- Closes the rear of a gear case and carries an electric motor of under 10 kg, overhung, with its front bearing.
- Datum: the face against the gear case, on the motor axis. Positions are (up, across).
- Gear case, with a 0.5 mm fibre gasket between it and the datum: rim 128 mm wide, from 63 above to 85.5 below the axis; M6 threads at (50, ±51), (-24, ±57.5), (-78, ±33); 5 mm dowels at (22, ±57.5).
- Motor shaft: 14 x 26 x 7 oil seal at the datum; bearing 35 x 11 with its front at 10.5, held by a DIN 472 circlip.
- Motor frame: front face at 64.5, bore 102, three M5 threads at 61 mm radius, 120° apart. It must fit in four positions, a quarter turn apart.
- Winding head: 88 mm across, from 61.5 backward.
- The rotor's air gap is only 0.3 mm.
- Bearing load about 280 N. Oil in front, hose water outside.
- 5,000 a year.

The air gap decides the layout: bearing seat and frame spigot must share one axis. Both open to the rear, so a lathe can reach them in the same chucking. The spigot is 101.96 mm across and 4 mm high, bored 95 to clear the winding head.

Grey iron, sand-cast round a core, gives the hollow neck between the two flanges. The cover plate is 7.5 mm thick and follows the gear case's rim. The neck is 100 mm outside with a 5.5 mm wall, narrow enough to leave the M6 heads free, and its 51 mm length lets a spanner in behind them. A 48 mm hub stands inside and leaves 6.5 mm round the bearing.

The rear flange is 139 mm across and 6 mm thick. Three screws in four positions need twelve holes, 30° apart. The seal bore has a lead-in at the front. The dowel holes are reamed 0.04 mm over size, so that the adapter slides on. The casting is painted against hose water after assembly, so the fits stay bare.

The model, in CadQuery:

```python
"""Adapter."""

import math
import cadquery as cq

AXIS = 88  # height of the output and motor shafts
EDGE, BREAK = 0.5, 0.4  # chamfers of turned corners, and of the milled edges that a hand meets
CLEAR = {4: 4.5, 5: 5.5, 6: 6.6, 8: 9}  # ISO 273 holes
BEARINGS = {6005: (25, 47, 12), 6004: (20, 42, 12), 6201: (12, 32, 10), 6202: (15, 35, 11)}  # ISO 15: bore, outside, width; open where the oil reaches them; the 6005 is 2RS, the motor's are 2Z, all three greased for life
BORE_CLIPS = {47: (49.5, 1.75, 4.4, 6.4, 7.3), 35: (37, 1.5, 3.4, 5.4, 6.8), 32: (33.7, 1.2, 3.2, 5.4, 6.6)}  # DIN 472: groove, thickness, back, lug, gap
CLIP_PLAY = 0.1
BORE_LEAD = 1
BORE_ANGLE = 30
MOTOR_SEAL_D = 26
DOWEL_D = 5
SLIP = 0.04
REAR_X = 127
SOLE = 2.5
COVER = [(63, 0), (61.7, 64, 18), (-46, 64, 6), (SOLE + 0.8 - AXIS, 38, 6), (SOLE - AXIS, 0)]
COVER_SCREWS = [(up, side * across) for up, across in ((50, 51), (-24, 57.5), (-78, 33)) for side in (-1, 1)]
COVER_DOWELS = [(22, -57.5), (22, 57.5)]
PLATE_LIP = 3
GASKET_T = 0.5
ADAPTER_X, NECK_X, FLANGE_X, FRAME_X = REAR_X + GASKET_T, 135, 186, 192
NECK_D, FLANGE_D, NECK_FILLET = 100, 139, 3
LUG_R = 61
FLANGE_HOLES = 12
NECK_WALL, HUB_D, HUB_END_X, SPIGOT_H, SPIGOT_BORE = 5.5, 48, 154, 4, 95
DRIVE_BEARING_X = 138
STATOR_D = 102


def turned(profile):
    """A solid of revolution about z through (r, z)."""
    return cq.Workplane("XZ").polyline(profile).close().revolve(360, (0, 0), (0, 1))


neck, hub, flange, frame = (x - ADAPTER_X for x in (NECK_X, HUB_END_X, FLANGE_X, FRAME_X))
spigot_end = frame + SPIGOT_H

# Cover plate
plate = cq.Workplane("XY").polyline([corner[:2] for corner in COVER]).mirrorX().extrude(neck)
for up, _, radius in COVER[1:-1]:
    plate = plate.edges("|Z").filter(lambda e: abs(e.Center().x - up) < 0.01).fillet(radius)
plate = plate.faces(">Z").edges().chamfer(BREAK)

# Neck, flange and spigot
spigot_r = (STATOR_D - SLIP) / 2
body = turned([
    (0, 0), (NECK_D / 2 + 6, 0), (NECK_D / 2 + 6, neck), (NECK_D / 2, neck), (NECK_D / 2, flange),
    (FLANGE_D / 2 - EDGE, flange), (FLANGE_D / 2, flange + EDGE),
    (FLANGE_D / 2, frame - EDGE), (FLANGE_D / 2 - EDGE, frame),
    (spigot_r, frame), (spigot_r, spigot_end - EDGE), (spigot_r - EDGE, spigot_end), (0, spigot_end),
])
body = body.edges("%CIRCLE").filter(lambda e: abs(e.radius() - NECK_D / 2) < 0.01).fillet(NECK_FILLET)

# Room around the hub
room_r, bell = NECK_D / 2 - NECK_WALL, SPIGOT_BORE / 2
room = turned([
    (0, hub), (HUB_D / 2, hub), (HUB_D / 2 + 1, neck), (room_r, neck), (room_r, flange - 6),
    (bell, flange + 2), (bell, spigot_end + 10), (0, spigot_end + 10),
]).faces("<Z").edges().fillet(4)

# Seal bore with its lead-in, bearing seat and DIN 472 groove
_, seat_d, width = BEARINGS[6202]
groove_d, thickness = BORE_CLIPS[seat_d][:2]
seat = DRIVE_BEARING_X - ADAPTER_X
clip = seat + width
clip_end = clip + thickness + CLIP_PLAY
seal_r, lip_r, seat_r = MOTOR_SEAL_D / 2, seat_d / 2 - PLATE_LIP, seat_d / 2
bore = turned([
    (0, 0), (seal_r + BORE_LEAD * math.tan(math.radians(BORE_ANGLE)), 0), (seal_r, BORE_LEAD),
    (seal_r, seat - 1), (lip_r, seat - 1), (lip_r, seat), (seat_r, seat),
    (seat_r, clip), (groove_d / 2, clip), (groove_d / 2, clip_end), (seat_r, clip_end),
    (seat_r, hub), (0, hub),
])

screws = cq.Workplane("XY").pushPoints(COVER_SCREWS).circle(CLEAR[6] / 2).extrude(neck)
dowels = cq.Workplane("XY").pushPoints(COVER_DOWELS).circle((DOWEL_D + SLIP) / 2).extrude(neck)

adapter = plate.union(body).cut(room).cut(bore).cut(screws).cut(dowels)

# Flange holes
result = (
    adapter.copyWorkplane(cq.Workplane("XY", origin=(0, 0, frame)))
    .polarArray(LUG_R, 0, 360, FLANGE_HOLES)
    .cskHole(CLEAR[5], CLEAR[5] + 2 * BREAK, 90, depth=frame - flange)
)
```
